Please draw the retainer for a belt pulley on its fixed axle. The axle is 17 mm in diameter and has an M6 thread in its end. The pulley's outer bearing, a 6203, stands 0.5 mm proud of that end, so that the screw clamps the bearing and not the axle.

The bearing's inner ring runs from 17 to 24.4 mm in diameter. Outside it the bearing turns, flush with the inner ring, and has to stay clear. The screw's lock washer is 10 mm across. We tighten to 3 kN.

Two pulleys in each robot need one, 300 a year in all. Dry hall, with constant starts and stops.

This is a thick washer, 23 mm outside with a 6.6 mm hole for the M6 screw. It covers 3 mm of the inner ring's width and ends 0.7 mm inside its edge, clear of everything that turns.

The screw presses near the middle and the ring pushes back further out, so the cap bends like a dish. At 3 mm thick, the section beside the hole sees 3,000 N x 5.9 mm / 2π over 12.3 mm³, about 230 MPa on average and roughly twice that at the hole's edge. C45 may yield a little at that edge; S235 would yield over much of the section. The screw should not be tightened harder than stated.

It is turned from bar, parted off and faced, then blackened.

The part in build123d (millimetres):

```python
"""Axle cap."""

from functools import cache
from build123d import *

CLEARANCE = {3: 3.4, 4: 4.5, 5: 5.5, 6: 6.6, 8: 9, 10: 11, 16: 18}
AXLE_SHOULDER = 23
AXLE_CAP_T = 3


def ring(outside, bore, length):
    with BuildPart() as part:
        Cylinder(outside / 2, length, align=(Align.CENTER, Align.CENTER, Align.MIN))
        Hole(bore / 2)
    return part.part


@cache
def make_axle_cap():
    return ring(AXLE_SHOULDER, CLEARANCE[6], AXLE_CAP_T)


result = make_axle_cap()
```
